Each side of a roller press has an M12 × 1.75 screw that pushes the roller down, and this part anchors it in the top of a tubular post. The bore is 35 × 75 mm and the walls are 2.5 mm mild steel; the screw's axis is 10 mm from the outer wall's inner surface and midway between front and back, and a sliding block comes to 14.5 mm from that axis on the other side. The screw pushes up with as much as 4 kN and must keep its setting through a day's work, with key access through a 6.6 mm hole in the post's front or back wall, 7 mm below the top. Make 300 a year.

The pull acts 10 mm away from a thin wall, so it bends that wall as well as shearing the bolts: 4 kN × 11.25 mm to mid-wall is 45 N·m. The block is therefore 70 mm long in the 75 mm bore, with its two M8 bolt threads 54 mm apart, close to the tube's stiff corners. Each bolt takes 2 kN in shear.

It is sawn from 20 × 25 mm mild steel bar, drilled, tapped and zinc plated. The 20 mm thickness puts the thread's axis in its middle and leaves 4.5 mm to the sliding block. The 25 mm height gives the M12 thread two diameters.

To hold the setting, an M6 hole runs in from one end to the main thread, 7 mm below the top, for a nylon-tipped set screw. Its first 7 mm is 6.6 mm clearance, so the set screw sits sunk.

CAD program (OpenSCAD, mm):

```openscad
/* Nut block. */

$fn = 96;

NUT_BLOCK = [20, 70, 25];  // it bears and is bolted close to the upright's corners, where the wall is stiff
NUT_BOLT_Y = 27;
NUT_BOLT_DROP = 17;
DRAG = 6;
DRAG_DROP = 7;
DRAG_THREAD = 21.5;
DRAG_SUNK = 7;  // a clearance hole leads to its thread
SCREW_D = 12;

thick = NUT_BLOCK[0];
length = NUT_BLOCK[1];
height = NUT_BLOCK[2];
pitch = 1;
clearance = 6.6;

eps = 0.01;

// A hole along the set screw's axis, from y towards the main thread.
module drag_hole(d, y, depth) {
    translate([0, y + eps, -DRAG_DROP])
        rotate([90, 0, 0])
            cylinder(d = d, h = depth + eps);
}

module nut() {
    difference() {
        translate([-thick / 2, -length / 2, -height])
            cube(NUT_BLOCK);

        translate([0, 0, -height - eps])
            cylinder(d = SCREW_D, h = height + 2 * eps);

        for (s = [-1, 1])
            translate([0, s * NUT_BOLT_Y, -NUT_BOLT_DROP])
                rotate([0, 90, 0])
                    cylinder(d = 8, h = thick + 2 * eps, center = true);

        drag_hole(clearance, length / 2, DRAG_SUNK);

        // The set screw's thread. Its tap drill goes three pitches deeper and opens into the main thread.
        drag_hole(DRAG, length / 2 - DRAG_SUNK, DRAG_THREAD);
        drag_hole(DRAG - pitch, length / 2 - DRAG_SUNK, DRAG_THREAD + 3 * pitch);
    }
}

nut();
```
